We need 60 a year of a part that keeps heat out of the air cylinder on a vacuum gate valve. The cylinder's aluminium housing stands on the valve's steel bonnet plate, which reaches 150 °C during a bake. The housing must stay below 65 °C.

- The part lies on the plate's flat top face, centred on the drive shaft.
- The housing's foot has a recess 142 mm across and 5 mm deep, with an 82 mm bore in its middle. The foot's rim must not touch the plate.
- Four M10 screws pass from the foot into the plate, on a 126 mm circle, 90 degrees apart.
- A bellows 76 mm across moves up and down on the shaft axis.
- The bellows' base ring, 90 mm outside, lies flush in the plate. The part must hold it down on its O-ring.
- When the valve opens, the air cylinder presses the housing down with 0.69 MPa × 11,958 mm² = 8.3 kN.
- The part is in air, outside the vacuum.

This part has to carry the actuator, hold down the bellows and pass little heat. A plain ring turned from PEEK does all three. PTFE would insulate as well but would creep more under the screws.

- **Thickness, 6 mm:** the recess takes 5 mm, so the foot's rim stays 1 mm off the hot plate. With a conductivity of about 0.25 W/mK, the ring passes 0.25 × 0.00995 / 0.006 = 0.4 W per degree. The same ring in stainless steel would pass about 60 times as much. The screws add their own share, so the housing's temperature is to be tested.
- **Outside, 141 mm:** this leaves 1 mm in the recess. Heated right through to 150 °C, the ring would grow 141 × 0.000047 × 130 = 0.9 mm.
- **Bore, 82 mm:** it clears the bellows by 3 mm all round and overlaps the base ring by 4 mm.
- **Load:** 8,300 / 9,950 = 0.8 MPa, besides the screws' own clamping.
- **Holes:** four of 11 mm clear the M10 screws.

The part in build123d (millimetres):

```python
"""Insulator. It also clamps the bellows base in the bonnet plate."""

from build123d import *

BOLT = 10
CLEAR = {3: 3.4, 4: 4.5, 5: 5.5, 8: 9, 10: 11}  # clearance holes
FOOT_CIRCLE = 126
INSULATOR_D = 141
INSULATOR_T = 6
ROOM_D = 82
FOOT_BOLTS = [(FOOT_CIRCLE / 2 * x, FOOT_CIRCLE / 2 * y) for x, y in ((1, 0), (0, 1), (-1, 0), (0, -1))]
FROM_AXIS = (Align.MIN, Align.MIN)


def ring(outer, inner, z, height):
    """A ring about the z axis, from z upward."""
    with BuildPart() as turned:
        with BuildSketch(Plane.XZ), Locations((inner / 2, z)):
            Rectangle((outer - inner) / 2, height, align=FROM_AXIS)
        revolve(axis=Axis.Z)
    return turned.part


with BuildPart() as insulator:
    add(ring(INSULATOR_D, ROOM_D, 0, INSULATOR_T))
    with Locations(*FOOT_BOLTS):
        Hole(CLEAR[BOLT] / 2)

result = insulator.part
```
